A light tomato cutter has to hang on a robot's tool flange, and this piece links the two. Origin: centre of the flange's face. X points to the cutter's ring, and Z is negative away from the flange.

Flange: boss Ø63, recess Ø31.5 × 5, M6 threads on Ø50 at 0°, 90°, 180° and 270°, and a Ø6 pin on that circle at −45° that stands out by 6. The M6 × 18 screws have Ø12 washers.

Cutter body: flat top at Z −21 with a pocket 19 × 22 (X × Y), corners R6, 2.5 deep, centred at X −4.5. Two M4 × 10 screws come up through it at X 0, Y ±6. The body is fitted after the flange screws.

Cutter and camera weigh 0.5 kg. Sawing pushes with 20 N, up to 145 mm from the axis. It works in daylight and damp. 1,000 a year.

Sawing twists the piece with 20 × 0.145 = 2.9 N m. At its narrowest, a hollow section of 18.8 × 21.8 with 2.4 mm walls, that is about 2 MPa, so a plastic is strong enough. ASA stands daylight, and at 1,000 a year moulding gives all the locating shapes at once.

An 8 mm disc takes the flange screws. The neck keeps clear of their washers, and four ribs stiffen it between them. A Ø31.3 pilot and a Ø6.2 pin hole locate the piece; the hole is blind, so the pin can't drop out. At the other end a tenon, 18.8 × 21.8, enters the body's pocket and takes the twist off the screws. Holes for two M4 brass inserts open in its end, because threads in the plastic would wear.

The core comes from the flange's side and leaves walls of about 2.5 mm. The hollows are then covered in use.

The part in build123d (millimetres):

```python
"""Cutter adapter."""

import math
from build123d import *

CLEARANCE = {2: 2.4, 2.5: 2.9, 3: 3.4, 4: 4.5, 5: 5.5, 6: 6.6, 8: 9}
MOULD_DRAFT, CORE_DRAFT, LEAD_DRAFT = 1, 0.6, 3  # in degrees: usual, on long cores, and on lead-ins and shut-offs
MOULD_PLAY = 0.2
INSERT = {2: (3, 4), 2.5: (3.5, 4), 3: (4, 4), 4: (5, 8)}  # heat-set brass inserts: hole, length
ISO_BOSS = 63
ISO_CIRCLE = 50
ISO_RECESS = 31.5
ISO_PIN = 6
ISO_ANGLES = (45, 135, 225, 315)
SHELL = 2.5
SHELL_FILLET = 1.2
ADAPTER_THICK, NECK, NECK_RIB, NECK_RIB_SPAN, ADAPTER_PIN_ANGLE = 8, 33, 3.2, 41, -45
ADAPTER_ANGLES = [a + ADAPTER_PIN_ANGLE for a in ISO_ANGLES]
PILOT_HEIGHT, ADAPTER_BOSS, ADAPTER_PIN_DEPTH = 4, 12, 6.2
TENON = (19, 22)
TENON_MIDDLE = -4.5
TENON_CORNER = 6
TENON_DEPTH = 2.5
BODY_SCREWS = ((0, -6), (0, 6))
BODY_TOP = -21
TENON_FLOOR = BODY_TOP - TENON_DEPTH
LOW = (Align.CENTER, Align.CENTER, Align.MIN)
HIGH = (Align.CENTER, Align.CENTER, Align.MAX)


def polar(radius, angle):
    return radius * math.cos(math.radians(angle)), radius * math.sin(math.radians(angle))


def on_circle(diameter, angles, z=0):
    return [(*polar(diameter / 2, a), z) for a in angles]


def chamfered(profile):
    """The corners (r, z) of a profile; a third number breaks that corner by so much."""
    corners = []
    for before, (r, z, *size), after in zip(profile[-1:] + profile[:-1], profile, profile[1:] + profile[:1]):
        for other in (before, after) if size else ():
            share = size[0] / math.hypot(other[0] - r, other[1] - z)
            corners.append((r + (other[0] - r) * share, z + (other[1] - z) * share))
        corners += [] if size else [(r, z)]
    return corners


def section(profile):
    """The half section of a turned piece."""
    with BuildSketch(Plane.XZ) as sketch:
        with BuildLine():
            Polyline(*chamfered(profile), close=True)
        make_face()
    return sketch.sketch


def lean(depth, angle=MOULD_DRAFT):
    """How far a drafted face moves over this depth."""
    return depth * math.tan(math.radians(angle))


def drafted(outline, start, end, angle=MOULD_DRAFT):
    """A flat outline, drawn from one height to another; it narrows on the way."""
    way, solids = (0, 0, end - start), []
    for face in (Pos(0, 0, start) * outline).faces():
        with BuildPart() as solid:
            extrude(face, amount=abs(end - start), dir=way)
            draft(solid.faces().sort_by(Axis.Z)[1:-1], Plane(origin=(0, 0, start), z_dir=way), angle)
        solids += solid.solids()
    return Part(solids)


def tenon_outline(less=0):
    with BuildSketch() as sketch:
        with Locations((TENON_MIDDLE, 0)):
            RectangleRounded(TENON[0] - 2 * less, TENON[1] - 2 * less, TENON_CORNER - less)
    return sketch.sketch


def adapter_room():
    """Cored from the flange's side: pockets in the disc between its bosses, and the neck round the inserts' bosses."""
    hole, length = INSERT[4]
    neck_floor, bore = BODY_TOP + MOULD_PLAY + SHELL, NECK / 2 - SHELL - 0.5
    with BuildSketch() as pockets:
        Circle(ISO_BOSS / 2 - SHELL)
        Circle(NECK / 2, mode=Mode.SUBTRACT)
        for a in [*ADAPTER_ANGLES, ADAPTER_PIN_ANGLE]:
            Rectangle(ISO_BOSS / 2, SHELL, rotation=a, align=(Align.MIN, Align.CENTER), mode=Mode.SUBTRACT)
            with Locations(polar(ISO_CIRCLE / 2, a)):
                Circle(ADAPTER_BOSS / 2, mode=Mode.SUBTRACT)
        fillet(pockets.vertices(), SHELL_FILLET)
    with BuildPart() as disc:
        add(drafted(pockets.sketch, 0, SHELL - ADAPTER_THICK))
        fillet(disc.edges().group_by(Axis.Z)[0], SHELL_FILLET - 0.2)
    with BuildPart() as room:
        with Locations((0, 0, neck_floor)):
            Cone(bore - lean(PILOT_HEIGHT - neck_floor), bore, PILOT_HEIGHT - neck_floor, align=LOW)
        fillet(room.edges().group_by(Axis.Z)[0], SHELL_FILLET)
        add(drafted(tenon_outline(SHELL), neck_floor + SHELL_FILLET, TENON_FLOOR + SHELL))
        with Locations(*[(x, y, TENON_FLOOR) for x, y in BODY_SCREWS]):
            Cone(hole - 0.2, hole - 0.2 - lean(length), length + 0.5, align=LOW, mode=Mode.SUBTRACT)
        add(disc.part)
    return room.part


pilot, disc, pin, (hole, length) = (ISO_RECESS - MOULD_PLAY) / 2, ISO_BOSS / 2, (ISO_PIN + MOULD_PLAY) / 2, INSERT[4]
with BuildSketch() as neck:
    Circle(NECK / 2)
    for a in ISO_ANGLES[:2]:
        SlotOverall(NECK_RIB_SPAN, NECK_RIB, rotation=a)
    fillet([v for v in neck.vertices() if math.hypot(v.X, v.Y) < NECK / 2 + 0.1], SHELL_FILLET)
with BuildPart() as piece:
    revolve(section([(0, PILOT_HEIGHT), (pilot - lean(PILOT_HEIGHT), PILOT_HEIGHT, 0.8), (pilot, 0), (disc, 0), (disc - lean(ADAPTER_THICK), -ADAPTER_THICK, 0.8), (0, -ADAPTER_THICK)]), Axis.Z)
    add(drafted(neck.sketch, -ADAPTER_THICK, BODY_TOP + MOULD_PLAY))
    fillet(piece.faces().filter_by(Plane.XY).sort_by(Axis.Z)[1].inner_wires()[0].edges(), SHELL_FILLET - 0.2)
    add(drafted(tenon_outline(MOULD_PLAY / 2), BODY_TOP + MOULD_PLAY, TENON_FLOOR, LEAD_DRAFT))
    add(adapter_room(), mode=Mode.SUBTRACT)
    with Locations(*on_circle(ISO_CIRCLE, ADAPTER_ANGLES)):
        Cone(CLEARANCE[6] / 2, CLEARANCE[6] / 2 + lean(ADAPTER_THICK), ADAPTER_THICK, align=HIGH, mode=Mode.SUBTRACT)
    with Locations(*on_circle(ISO_CIRCLE, [ADAPTER_PIN_ANGLE])):  # blind, so that the pin can't drop out
        Cone(pin, pin + lean(ADAPTER_PIN_DEPTH, CORE_DRAFT), ADAPTER_PIN_DEPTH, align=HIGH, mode=Mode.SUBTRACT)
    with Locations(*[(x, y, TENON_FLOOR) for x, y in BODY_SCREWS]):
        Cone(hole / 2, hole / 2 - lean(length + 1, CORE_DRAFT), length + 1, align=LOW, mode=Mode.SUBTRACT)

result = piece.part
```
